Two of these parts, face to face, close the magnetic path round a transformer coil that works at 100 kHz and 0.1 T. Distances are from the plane where they meet, and from the coil's axis.

Requirements:
- At least 190 mm² of magnetic section all the way round, and no gap over 0.01 mm on any leg.
- The coil sits on a plastic tube with a bore of 17.3 mm at its narrowest. Its flanges are 35.5 across, and their outer faces lie 17.6 from the meeting plane.
- Behind the flange, a pocket 50.4 wide and 17.7 high takes the part.
- A spring presses on the flat back, 24.7 from the meeting plane, at two lines 15.3 either side of the axis, with up to 75 N in all.
- Hands and feeders knock the edges.
- 600,000 a year.

At 100 kHz the choice is manganese-zinc ferrite. Powder is pressed along the legs and fired, so the shape is an E with no undercut in that direction.

Firing shrinkage scatters by a percent or two, so the fits are loose. The round centre leg is 16.3 mm in a 17.3 bore and gives 209 mm². The body is 49 wide in a pocket of 50.4.

The outer legs are hollowed about the same axis, 37 across, which clears the flange by 0.75 a side. They keep about 107 mm² each. The back is 6.6 thick and carries 6.6 × 16.3 = 108 mm² each way, so the flux meets no narrow place.

The legs are 18.1 long, 0.5 more than the flange needs, so the ferrite touches first. All three pole faces are ground in one pass to keep them in one plane. Edges along the legs are chamfered 0.5 against chipping.

CAD program (OpenSCAD, mm):

```openscad
// Core half. Origin: middle of the ground face of the centre leg; the back lies toward -y.

$fn = 96;

CORE_W = 49;
CORE_L = 24.7;
CORE_T = 16.3;  // also the centre leg's diameter
CORE_SPAN = 37;  // across the hollow faces of the outer legs
LEG_L = 18.1;
CORE_EDGE = 0.5;

ARC_STEPS = 32;  // facets along the hollow face of an outer leg
eps = 0.01;

// Places a profile across the tube, y from the middle, and extrudes it toward the back.
module station(y, length) {
    translate([0, -y, 0])
        rotate([90, 0, 0])
            linear_extrude(height = length)
                children();
}

// The outer leg on +x, with all four corners chamfered.
module outer_leg() {
    r = CORE_SPAN / 2;
    corner = asin(CORE_T / 2 / r);  // where the hollow face meets the flat sides
    corner_x = r * cos(corner);
    end = corner - CORE_EDGE / r * 180 / PI;  // the chamfer takes CORE_EDGE off the arc

    polygon(concat(
        [for (i = [0 : ARC_STEPS])
            let (a = end - 2 * end * i / ARC_STEPS)
            [r * cos(a), r * sin(a)]],
        [
            [corner_x + CORE_EDGE, -CORE_T / 2],
            [CORE_W / 2 - CORE_EDGE, -CORE_T / 2],
            [CORE_W / 2, -CORE_T / 2 + CORE_EDGE],
            [CORE_W / 2, CORE_T / 2 - CORE_EDGE],
            [CORE_W / 2 - CORE_EDGE, CORE_T / 2],
            [corner_x + CORE_EDGE, CORE_T / 2]
        ]
    ));
}

module legs() {
    outer_leg();
    mirror([1, 0]) outer_leg();
    circle(d = CORE_T);
}

module back() {
    hull() {
        square([CORE_W, CORE_T - 2 * CORE_EDGE], center = true);
        square([CORE_W - 2 * CORE_EDGE, CORE_T], center = true);
    }
}

module core() {
    union() {
        station(0, LEG_L + eps) legs();
        station(LEG_L, CORE_L - LEG_L) back();
    }
}

core();
```
